Five equal tiers, stacked at 155 mm, make up our heater controller. Design the right wall of a tier; it is visible.

Measure x inward from its outer face, y from the cabinet's front, z from its mid-height.
- Spacer bars, 20 mm wide and 10 mm high, meet it at z = ±72.5. M5 bolts at x = 11, y = 66 and 455 clamp tier to tier, driven from inside the upper one.
- Inner plates and braces join it by 4 mm rivets at x = 11, y = 88, 240 and 376, top and bottom. The spacer bars have 9 mm holes for the rivets' heads.
- A corner post, 9.5 mm thick, lies flush outside from y = 5 to 49.8, z = -71.9 to 81.9, with M3 threads at y = 43, z = -45 and 55.
- The removable rear panel seats at y = 473, with M4 screws at x = 11, z = ±52.5.
- Module fronts pass 11.9 mm inside the outer face.

Tipped sideways, one wall may carry 650 N. Cooling air at 45 °C enters through it, but no 12 mm finger. Mains run inside, so its fixings must earth it. Yearly need: 1,000.

One sheet can be wall, joint flanges and lining of the corner post, so this is a single 1.5 mm steel blank with five bends, powder coated because it shows. The seats of its bolts, screws and rivets stay bare, to earth it. Load does not set the gauge: across a row of slots, 650 N / (1.5 x 409 mm) is 1.1 N/mm2.

Flanges 20 mm wide at top and bottom match the spacer bars. The upper one has 6.4 mm holes for pressed-in M5 nuts, the lower one 5.5 mm clearance holes, so each tier bolts down onto the next from inside. The rear flange takes M4 nuts the same way, as its panel comes off for service. Flanges stop 3.2 mm short of the corners to keep the bends apart.

At y = 50 the wall steps in by 9.5 mm, which sets the post flush. The lining behind it clears the module fronts by 0.9 mm and runs 9.4 mm above the wall, closing the gap in front of the spacer bar.

Air enters by 22 slots in two columns. At 2.5 mm wide they stop a finger.

CAD program (FreeCAD, mm):

```python
"""Right side panel. Origin: its outer face, at half height, in line with the cabinet's front. Inward is -x."""

import math
import FreeCAD as App
import Part
from FreeCAD import Vector

WIDTH, DEPTH = 328, 475
HALF = WIDTH / 2
SHEET, PLATE = 1.5, 2  # the two gauges; each is bent with an inside radius of its thickness
RELIEF = 2 * SHEET + 0.2  # a flange stops this short of a corner
REAR_Y = DEPTH - PLATE  # the seat of the rear panels
CLEAR = {3: 3.4, 4: 4.5, 5: 5.5, 6: 6.6, 8: 9}  # ISO 273 medium
CLINCH_HOLE = {3: 4.2, 4: 5.4, 5: 6.4, 6: 8.7}
RIVET_HOLE = 4.2
TIER_H = 155
BAND_H = 10
PANEL_H = TIER_H - BAND_H
MID_Z = PANEL_H / 2
FLANGE = 20
PANEL_Y = 50
POST_W = 9.5
SEAM = 1.2  # between fronts, posts or rear panels that stand above each other
LINING_X, LINING_Y = HALF - POST_W - SHEET, 8
POST_SCREW_Y, POST_SCREW_PITCH = 43, 100
BOLT_X, STACK_BOLT_Y, PLATE_RIVET_Y = 153, (66, 455), (88, 240)
REAR_SCREW_PITCH = 105
TIE_BAR_Y = 376
RIVET_Y = (*PLATE_RIVET_Y, TIE_BAR_Y)
SIDE_SLOT, SIDE_SLOT_PITCH, SIDE_SLOT_Y = (7, 2.5), 11.4, (88, 450)
SIDE_SLOT_CUSP = (0, 2, 5, 10, 17, 25, 17, 10, 5, 2, 0)


def bent(*points, t=SHEET):
    """The section of a bent sheet: one face runs through the points, and the metal lies on its left.

    All bends are right angles.
    """
    near = [Vector(x, y, 0) for x, y in points]
    ways = [(b - a).normalize() for a, b in zip(near, near[1:])]
    lefts = [Vector(-way.y, way.x, 0) for way in ways]
    mitres = [lefts[0], *(a + b for a, b in zip(lefts, lefts[1:])), lefts[-1]]
    far = [p + mitre * t for p, mitre in zip(near, mitres)]
    near_radii = [2 * t if a.cross(b).z > 0 else t for a, b in zip(ways, ways[1:])]
    far_radii = [3 * t - r for r in near_radii]

    corners = near + far[::-1]
    radii = [0, *near_radii, 0, 0, *far_radii[::-1], 0]
    edges = []
    start = corners[0]
    for corner, after, r in zip(corners[1:], corners[2:] + corners[:1], radii[1:]):
        if r:
            back = (start - corner).normalize()
            ahead = (after - corner).normalize()
            a, b = corner + back * r, corner + ahead * r
            middle = corner + (back + ahead) * (r * (1 - math.sqrt(0.5)))
            edges.append(Part.LineSegment(start, a).toShape())
            edges.append(Part.Arc(a, middle, b).toShape())
            start = b
        else:
            edges.append(Part.LineSegment(start, corner).toShape())
            start = corner
    edges.append(Part.LineSegment(start, corners[0]).toShape())
    return Part.Face(Part.Wire(edges))


def side_slot():
    """The cutter of one slot, centred on the origin in y and z."""
    length, width = SIDE_SLOT
    r = width / 2
    s = length / 2 - r
    x = -SHEET
    outline = Part.Wire([
        Part.LineSegment(Vector(x, -s, -r), Vector(x, s, -r)).toShape(),
        Part.Arc(Vector(x, s, -r), Vector(x, s + r, 0), Vector(x, s, r)).toShape(),
        Part.LineSegment(Vector(x, s, r), Vector(x, -s, r)).toShape(),
        Part.Arc(Vector(x, -s, r), Vector(x, -s - r, 0), Vector(x, -s, -r)).toShape(),
    ])
    return Part.Face(outline).extrude(Vector(SHEET, 0, 0))


lining = LINING_X - HALF
bolt_x = BOLT_X - HALF

section = bent((-FLANGE, -MID_Z), (0, -MID_Z), (0, MID_Z), (-FLANGE, MID_Z))
section.Placement = App.Placement(Vector(0, REAR_Y - RELIEF, 0), App.Rotation(Vector(1, 0, 0), 90))
flanges = section.extrude(Vector(0, -(REAR_Y - PANEL_Y - 2 * RELIEF), 0))

section = bent((-POST_W, LINING_Y), (-POST_W, PANEL_Y), (0, PANEL_Y), (0, REAR_Y), (-FLANGE, REAR_Y))
section.translate(Vector(0, 0, RELIEF - MID_Z))
ends = section.extrude(Vector(0, 0, 2 * (MID_Z - RELIEF)))

# The lining of the corner post runs on past the band.
post_lining = Part.makeBox(SHEET, PANEL_Y - RELIEF - LINING_Y, TIER_H - SEAM,
                           Vector(lining, LINING_Y, (BAND_H - TIER_H + SEAM) / 2))
panel = flanges.multiFuse([ends, post_lining]).removeSplitter()

holes = []
slot = side_slot()
for row, shift in enumerate(SIDE_SLOT_CUSP):
    z = (row - len(SIDE_SLOT_CUSP) // 2) * SIDE_SLOT_PITCH
    for y in (SIDE_SLOT_Y[0] + shift, SIDE_SLOT_Y[1] - shift):
        holes.append(slot.translated(Vector(0, y, z)))
for y in STACK_BOLT_Y:
    holes.append(Part.makeCylinder(CLINCH_HOLE[5] / 2, MID_Z, Vector(bolt_x, y, 0)))
    holes.append(Part.makeCylinder(CLEAR[5] / 2, MID_Z, Vector(bolt_x, y, -MID_Z)))
for y in RIVET_Y:
    holes.append(Part.makeCylinder(RIVET_HOLE / 2, PANEL_H, Vector(bolt_x, y, -MID_Z)))
for side in (-1, 1):
    z = BAND_H / 2 + side * POST_SCREW_PITCH / 2
    holes.append(Part.makeCylinder(CLEAR[3] / 2, SHEET, Vector(lining, POST_SCREW_Y, z), Vector(1, 0, 0)))
    z = side * REAR_SCREW_PITCH / 2
    holes.append(Part.makeCylinder(CLINCH_HOLE[4] / 2, SHEET, Vector(bolt_x, REAR_Y, z), Vector(0, -1, 0)))

result = panel.cut(holes)
Part.show(result)
```
